A leg of a worn exoskeleton swings on a pivot beside the hip. This part ties that pivot to the waist belt; 20 are needed a year. Datum: the pivot's axis at the part's wearer-side face, heights upward.

- Pivot: an 11.98 mm shank passes outward. Its 36 mm flange bears on the wearer's side, with four M4 clearance holes on a 25 mm circle, the first straight up. The shank's root radius is 0.8 mm.
- Belt: four M4 places, 44 mm apart across and 40 mm up, centred 96 mm above the pivot.
- A 4 mm stop dowel stands out on a 12.5 mm radius, 50 degrees from upright, to one side on a left hip and to the other on a right.
- A control box may sit outside on either hip, held by two M4 screws 44 mm apart at height 96. Its lower edge is at height 80, and its back is recessed 1.4 mm over the upper belt screws.
- Worst moment at the pivot: 42 N m.
- Sweat and rain. One part serves both hips.

The moment has to travel from a 36 mm flange up to the belt screws, so this is a flat plate in bending. It is milled from 7075-T6 plate, 6 mm thick, and anodised. Just above the flange it is 36 mm wide: 42,000 / (36 x 6² / 6) = 194 MPa, and about 225 across the lower belt screws, where window, holes and screw seats all cut into it, well under the alloy's yield of about 500. From there it widens to 66 mm to take in the belt screws.

Between those screws the middle does little, and a 67 x 22 mm window saves about 24 g. It starts 26 mm below the lower ones, where the plate left on its two sides, 39 mm together, carries the whole moment at about 180 MPa. The screw seats are sunk 1.2 mm, so 2.2 mm button heads stand 1.0 mm proud, the upper two inside the control box's recess and the lower two 0.2 mm below its edge.

The pivot's hole has a 1 mm chamfer on the wearer's side, which clears the root radius and lets the flange sit flat. Threads for the box and holes for both stop dowels are in every plate, so left and right are the same part.

The part in build123d (millimetres):

```python
"""Hip plate: x up, z outward. The origin is on the pivot's axis; the wearer-side face lies at z = -14.05."""

import math
from functools import cache
from build123d import *

SWING_RANGE = (-20, 120)
LEFT, RIGHT = 1, -1
SIDES = (LEFT, RIGHT)
CLEAR = {2: 2.4, 3: 3.4, 4: 4.5, 5: 5.5, 6: 6.6}
PRESS = 0.02
BUSH_CHAMFER = 1
HUB_DOWEL_D = 4
OUTPUT_PIN_D = 6
RING_DOWEL_D = 3
LAP_DOWEL_D = 4
ROD_STOP_D = 4
YOKE_R = 18
SWING_PIN_D = 12
SWING_STOP_R = 12.5
HIP_PLATE_Z, HIP_PLATE_T, HIP_PLATE_W, HIP_PLATE_X, HIP_PLATE_SEAT, HIP_PLATE_WINDOW = -8.05, 6, 66, (64, 128), (8, 1.2), (26, 22)
SWING_FLANGE_PCD = 25
BELT_RISE = 96
BELT_SCREWS = (40, 44)


def polar(r, angle):
    return r * math.cos(math.radians(angle)), r * math.sin(math.radians(angle))


def ring_of(pcd, count, first=0):
    return [polar(pcd / 2, first + k * 360 / count) for k in range(count)]


def grid(dx, dy, at=(0, 0)):
    return [(at[0] + i * dx / 2, at[1] + j * dy / 2) for i in (-1, 1) for j in (-1, 1)]


def outline(*corners):
    """A face through corners (x, y) or (x, y, radius)."""
    face = Face(Wire.make_polygon([c[:2] for c in corners]))
    for c in corners:
        if len(c) > 2 and c[2]:
            face = face.fillet_2d(c[2], [face.vertices().sort_by_distance(c[:2])[0]])
    return face if face.normal_at().Z > 0 else -face


def oblong(x0, x1, y0, y1, r=0):
    return outline((x0, y0, r), (x1, y0, r), (x1, y1, r), (x0, y1, r))


def slab(shape, z0, z1, mode=Mode.ADD, on=Plane.XY):
    extrude([on.offset(z0) * face for face in shape.faces()], amount=z1 - z0, dir=on.z_dir, mode=mode)


def pocket(shape, z0, z1, on=Plane.XY):
    slab(shape, z0, z1, Mode.SUBTRACT, on)


def posts(points, d, z0, z1, mode=Mode.ADD, on=Plane.XY):
    with Locations(*[on * Pos(x, y, (z0 + z1) / 2) for x, y in points]):
        Cylinder(d / 2, abs(z1 - z0), mode=mode)


def holes(points, d, z0, z1, on=Plane.XY):
    posts(points, d, z0, z1, Mode.SUBTRACT, on)


def cones(points, d, mouth, way, on=Plane.XY, depth=None):
    """Countersinks or lead-ins of 90 degrees, d across at the mouth, that run in along way."""
    depth = depth or d / 2 - 0.5
    with Locations(*[on * Pos(x, y, mouth) * Rot(0 if way > 0 else 180, 0, 0) for x, y in points]):
        Cone(d / 2, d / 2 - depth, depth, align=(Align.CENTER, Align.CENTER, Align.MIN), mode=Mode.SUBTRACT)


CENTRE = [(0, 0)]
OUTPUT_PIN_HOLE, HUB_DOWEL_HOLE, RING_DOWEL_HOLE, STOP_PIN_HOLE, LAP_DOWEL_HOLE = [d - PRESS for d in (OUTPUT_PIN_D, HUB_DOWEL_D, RING_DOWEL_D, ROD_STOP_D, LAP_DOWEL_D)]
SWING_MIDDLE = sum(SWING_RANGE) / 2
SWING_STOPS = [polar(SWING_STOP_R, -s * SWING_MIDDLE) for s in SIDES]
HIP_PLATE_HOLES, POD_HOLES = grid(*BELT_SCREWS, (BELT_RISE, 0)), [(BELT_RISE, s * BELT_SCREWS[1] / 2) for s in SIDES]
SWING_HOLES = ring_of(SWING_FLANGE_PCD, 4)


@cache
def make_hip_plate():
    low, top, half = HIP_PLATE_Z - HIP_PLATE_T, HIP_PLATE_X[1], HIP_PLATE_W / 2
    with BuildPart() as plate:
        slab(outline((-YOKE_R, -YOKE_R, YOKE_R - 1), (20, -YOKE_R, 40), (HIP_PLATE_X[0], -half, 20), (top, -half, 10), (top, half, 10), (HIP_PLATE_X[0], half, 20), (20, YOKE_R, 40), (-YOKE_R, YOKE_R, YOKE_R - 1)), low, HIP_PLATE_Z)
        pocket(oblong(BELT_RISE - HIP_PLATE_WINDOW[0] - 20, BELT_RISE + HIP_PLATE_WINDOW[0] - 5, -HIP_PLATE_WINDOW[1] / 2, HIP_PLATE_WINDOW[1] / 2, 8), low, HIP_PLATE_Z)
        holes(HIP_PLATE_HOLES, CLEAR[4], low, HIP_PLATE_Z)
        holes(HIP_PLATE_HOLES, HIP_PLATE_SEAT[0], HIP_PLATE_Z - HIP_PLATE_SEAT[1], HIP_PLATE_Z)
        holes(POD_HOLES, 4, low, HIP_PLATE_Z)  # either hip takes the control pod
        holes(CENTRE, SWING_PIN_D, low, HIP_PLATE_Z)
        cones(CENTRE, SWING_PIN_D + 2 * BUSH_CHAMFER, low, 1, depth=BUSH_CHAMFER)  # clears the radius at the swing pin's root
        holes(SWING_HOLES, 4, low, HIP_PLATE_Z)
        holes(SWING_STOPS, STOP_PIN_HOLE, low, HIP_PLATE_Z)  # one for the left hip's stop pin, one for the right
    return plate.part


result = make_hip_plate()
```
